I need the left wall of the electronics bay on a spraying drone. It closes the gap between two level metal plates, 70 mm apart and 1.9 mm thick, and keeps chemical mist out. Measure everything from the wall's centre. Both plates have two slots for it, 25 mm either side, each 20.4 x 2.4 mm with round ends.

At each end it runs into a foam seal that stands at 45 degrees. The foam's surface crosses the wall's outer face 87.7 mm from the centre, and the metal behind it 91.9 mm. Two leads leave through a rubber grommet at the centre, made for a 12 mm hole in a 2 mm panel. A small lamp is taped to the outer face, 24 mm to one side. It carries no load to speak of. 200 a year.

The wall has to fill a 70 mm gap, locate itself in four slots and seal at its ends. The grommet wants a 2 mm panel, which also drops into the 2.4 mm slots with room to bed it in silicone. I use phenolic laminate: it is stiff at that thickness, doesn't corrode in spray, and is routed from sheet without a tool of its own.

The body is 69.8 mm high, so it never props the plates apart. Four tabs, 18 mm wide, stand 1.6 mm into the 1.9 mm plates and stay below their outer faces. A router leaves a round inside corner, which would hold the shoulders off the plates, so a 4 mm round relief sits on either side of each tab. Each relief leaves a half-round opening through the wall, about 2 mm deep, so the silicone has to fill all eight as well as the slots. The wall is 178 mm long. Its outer edges reach 1.3 mm past the foam's surface and stop 2.9 mm short of the metal. The 12 mm hole is at the centre, and the rest of the face stays flat for the lamp's tape. The grommet alone doesn't keep mist out: its bore is 8 mm and the two leads are 2.5 and 3.5 mm thick, which would leave about 36 mm² open. So once both leads are through, the bore is filled round them with the silicone that beds the wall, and left to cure before the drone sprays. It is a neutral-cure grade, whose vapour doesn't corrode the electronics. To change a lead, the filling is cut out and made anew.

The part in FreeCAD (millimetres):

```python
"""Lamp wall."""

import FreeCAD as App
import Part
from FreeCAD import Vector

BODY_GAP, PLATE_T = 70, 1.9
WALL_T = 2
WALL_HALF = 89
WALL_PLAY = 0.2
TAB_AT = 25
TAB_W = 18
GROMMET_HOLE = 12  # the grommet's bore is filled with silicone round the leads
LAMP_WALL_HOLES = [(0, 0, GROMMET_HOLE)]
holes = LAMP_WALL_HOLES

high = BODY_GAP - WALL_PLAY
top = high / 2
tab_top = top + PLATE_T - WALL_PLAY

# one end and one long side, then the same again turned by half a turn
outline = []
for s in (1, -1):
    at = Vector(s * WALL_HALF, -s * top, 0)
    corner = Vector(s * WALL_HALF, s * top, 0)
    outline.append(Part.LineSegment(at, corner).toShape())
    at = corner
    for x in (TAB_AT, -TAB_AT):
        right, left = x + TAB_W / 2, x - TAB_W / 2
        # reliefs beside the tabs
        a, b, c = [Vector(s * px, s * py, 0) for px, py in ((right + 4, top), (right + 2, top - 2), (right, top))]
        d, e, f = [Vector(s * px, s * py, 0) for px, py in ((left, top), (left - 2, top - 2), (left - 4, top))]
        tab_right = Vector(s * right, s * tab_top, 0)
        tab_left = Vector(s * left, s * tab_top, 0)
        outline += [
            Part.LineSegment(at, a).toShape(),
            Part.Arc(a, b, c).toShape(),
            Part.LineSegment(c, tab_right).toShape(),
            Part.LineSegment(tab_right, tab_left).toShape(),
            Part.LineSegment(tab_left, d).toShape(),
            Part.Arc(d, e, f).toShape(),
        ]
        at = f
    outline.append(Part.LineSegment(at, Vector(-s * WALL_HALF, s * top, 0)).toShape())

wall = Part.Face(Part.Wire(outline)).extrude(Vector(0, 0, WALL_T))
for x, y, d in holes:
    wall = wall.cut(Part.makeCylinder(d / 2, WALL_T + 2, Vector(x, y, -1)))

result = wall
Part.show(result)
```
